Two rollers carry the front of a litter box's drum, whose polypropylene neck is a track of 273 mm diameter. Each turns with a grooved steel pin, 5 mm thick and 12 mm long, that lies in open plastic forks; the pin's axis is 153.5 mm from the drum's, and the fork's cheeks stand 7 mm apart. A roller bears up to 76 N at rest with a cat in the drum and about 32 N while it turns, at some 11 rpm, in litter dust and without grease. We need 120,000 a year.

The track's radius is 136.5 mm, so the roller must have a radius of 17 mm. I mould it in acetal, which runs dry and quietly on polypropylene. At 6.4 mm wide it has 0.3 mm on each side between the cheeks.

A solid disc would sink as it cools and go out of round, so I give it a 2.2 mm rim, a 2.6 mm web and a 2 mm hub wall. The mould parts at the middle of the tread, which falls away by 0.03 mm towards both edges. That is enough draft to release it, and it keeps the load off the corners.

The bore is 4.94 mm for a press fit on the 5 mm pin, whose grooves keep it from slipping. The pin then turns in the forks.

CAD program (CadQuery, mm):

```python
"""Roller."""

import cadquery as cq

PLAY = 0.3
ROLLER_D = 34
ROLLER_W = 6.4
AXLE_D = 5


def wheel(d, width, bore):
    """A moulded wheel about z: hub, web and rim."""
    hub, rim, web = bore / 2 + 2, d / 2 - 2.2, 1.3
    side = [(bore / 2, width / 2 - PLAY), (bore / 2 + PLAY, width / 2), (hub, width / 2), (hub + 0.2, web), (rim - 0.2, web), (rim, width / 2),
            (d / 2 - 0.4, width / 2), (d / 2 - 0.03, width / 2 - 0.4)]
    outline = [*side, (d / 2, 0), *[(r, -z) for r, z in reversed(side)]]
    return cq.Workplane("XZ").polyline(outline).close().revolve(360, (0, 0, 0), (0, 1, 0))


def make_roller():
    """Pressed on the grooves of its axle, which lies in open forks under the drum's neck"""
    return wheel(ROLLER_D, ROLLER_W, AXLE_D - 0.06)


result = make_roller()
```
